This screw sets the tension of a rubber track. It lies in a tube whose rear end is the datum, z forward.

- A welded plug closes the tube from z = -8 to 6, with a 16.5 mm bore. The screw is fitted from the front, through this bore.
- A spring seat, threaded M12 x 1.75 over 20 mm, can't turn. It must travel from z = 12 to 87. In front of its thread it has a 13 mm bore.
- The seat pushes rearward with 825 N, and with 5.8 kN when the vehicle backs hard.
- The place where the mechanic sets it must not wander as the track stretches, and must suit an ordinary spanner.
- It must not fall forward when unloaded.
- Outdoors, in mud; 400 a year.

If the screw only turns and the seat does the travelling, the spanner always finds its head in the same place. A collar, 25 mm across and 6 thick, rests on the plug's inner face and takes the thrust: about 21 MPa at 5.8 kN. The spring's push on it also holds the setting.

The M12 thread ends at z = 112, which covers 75 mm of travel, the seat's 20 mm and a little over. Its weakest section is the 9.4 mm relief beside the collar: 5,800 / 69.4 = 84 MPa, easy for C45.

The head has to pass the plug's bore from inside, so it is a 13 mm hexagon, 15 over its trimmed corners. A 16 mm journal runs in the plug, and a circlip behind it stops the screw from falling forward. It is turned from bar, the hexagon is milled, and zinc keeps rust off.

The part in build123d (millimetres):

```python
"""Jack screw. M12. It only turns, so its head stays where a spanner reaches it; the spring presses its collar on the plug, and that keeps its setting."""

from build123d import *

SHAFT_CLIPS = {15: (14.3, 1, 1.1), 16: (15.2, 1, 1.1), 20: (19, 1.2, 1.3), 45: (42.5, 1.75, 1.85)}  # DIN 471
GUIDE_REAR = 420
PLUG_L, PLUG_SPIGOT = 8, 6
JACK_D = 12
JACK_JOURNAL = 16
JACK_COLLAR = (25, 6)
JACK_HEAD = (13, 12)
JACK_TIP = 532


def outline(corners):
    """A face with straight sides. A corner is (x, y) or a Vector, or (corner, radius) if it is rounded."""
    corners = [c if isinstance(c, tuple) and isinstance(c[0], (tuple, Vector)) else (c, 0) for c in corners]
    face = Face(Wire.make_polygon([Vector(p) for p, _ in corners]))
    for point, radius in corners:
        if radius:
            face = face.fillet_2d(radius, [min(face.vertices(), key=lambda v: (Vector(v) - Vector(point)).length)])
    return face


def section(corners):
    """A half section for revolving about z, from (radius, z) corners."""
    return Plane.XZ * outline(corners)


JACK_CLIP, JACK_NECK, JACK_END = -PLUG_L - 0.3, -PLUG_L - 4, JACK_TIP - GUIDE_REAR
JACK_THREAD, JACK_RELIEF, JACK_ROOT = PLUG_SPIGOT + JACK_COLLAR[1], 3.5, 9.4
JACK_REAR = [(6, JACK_NECK - JACK_HEAD[1]), (7.5, JACK_NECK - JACK_HEAD[1] + 1), (7.5, JACK_NECK), (JACK_JOURNAL / 2, JACK_NECK + 0.5), (JACK_JOURNAL / 2, PLUG_SPIGOT), (JACK_COLLAR[0] / 2, PLUG_SPIGOT)]
JACK_FRONT = [(JACK_COLLAR[0] / 2, JACK_THREAD), (JACK_D / 2, JACK_THREAD), (JACK_D / 2, JACK_END - 1.2), (JACK_D / 2 - 1.2, JACK_END)]

groove, _, wide = SHAFT_CLIPS[JACK_JOURNAL]
with BuildPart() as screw:
    revolve(section([(0, JACK_REAR[0][1]), *JACK_REAR, *JACK_FRONT, (0, JACK_END)]))
    for start, length, floor in ((JACK_CLIP - wide, wide, groove), (JACK_THREAD, JACK_RELIEF, JACK_ROOT)):
        with BuildSketch(Plane.XY.offset(start)):
            Circle(JACK_JOURNAL / 2 + 1)
            Circle(floor / 2, mode=Mode.SUBTRACT)
        extrude(amount=length, mode=Mode.SUBTRACT)
    with BuildSketch(Plane.XY.offset(JACK_NECK)):
        Circle(JACK_JOURNAL / 2)
        RegularPolygon(JACK_HEAD[0] / 2, 6, major_radius=False, mode=Mode.SUBTRACT)
    extrude(amount=-JACK_HEAD[1], mode=Mode.SUBTRACT)

result = screw.part
```
